Water must not creep under the camera housing on top of a robot's sheet-steel head. Design the seal between the two.

The housing's foot measures 60 × 52 mm with 5 mm corners. It is hollow, with walls of 2.5 mm. Inside the left and the right wall stands a screw boss, 9 mm wide, which reaches from the wall to 17 mm from the centre and ends level with the foot. Two 3.5 mm screws come up through the steel, 22 mm left and right of the centre, and draw the housing down until 1 mm is left between foot and head. The camera's lead passes through the centre in a plastic bushing, whose flange on the steel is 16.8 mm across and 1.5 mm high.

Fine disinfectant mist settles here and the head is wiped daily. The seal should stay in place while the housing is put on. 200 a year.

Mist and wiping call for a foam that doesn't soak, so this is closed-cell EPDM, 1.5 mm thick. Drawn down to 1 mm it is squeezed by a third, enough to follow a painted sheet and a plastic foot. One side is self-adhesive and holds it on the head during assembly.

A ring under the 2.5 mm walls would be flimsy and would leave the screw holes open. I therefore make it a full pad with the housing's own outline, 60 × 52 mm with 5 mm corners, which also seals round each screw.

The centre hole is 20 mm, to clear the bushing's 16.8 mm flange, so the pad lies flat on the steel. The two screw holes are 3.8 mm.

A steel-rule die cuts outline and holes in one stroke, and costs little even for 200 a year.

The part in OpenSCAD (millimetres):

```openscad
// Camera gasket.

$fn = 96;

TAPPING_CLEAR = 3.8;
FOAM_T = 1.5;

HARNESS_HOLE = 20;
CAMERA_BOX = [60, 52];
CAMERA_R = 5;
CAMERA_SCREWS = pair(22, 0);

function pair(x, y, at = [0, 0]) = [at + [x, y], at + [-x, y]];

// Round holes at the spots.
module holes(spots, d) {
    for (spot = spots)
        translate(spot)
            circle(d = d);
}

// Rounded rectangle, centred.
module pad(size, r) {
    offset(r = r)
        square([size[0] - 2 * r, size[1] - 2 * r], center = true);
}

linear_extrude(height = FOAM_T)
    difference() {
        pad(CAMERA_BOX, CAMERA_R);
        holes([[0, 0]], HARNESS_HOLE);
        holes(CAMERA_SCREWS, TAPPING_CLEAR);
    }
```
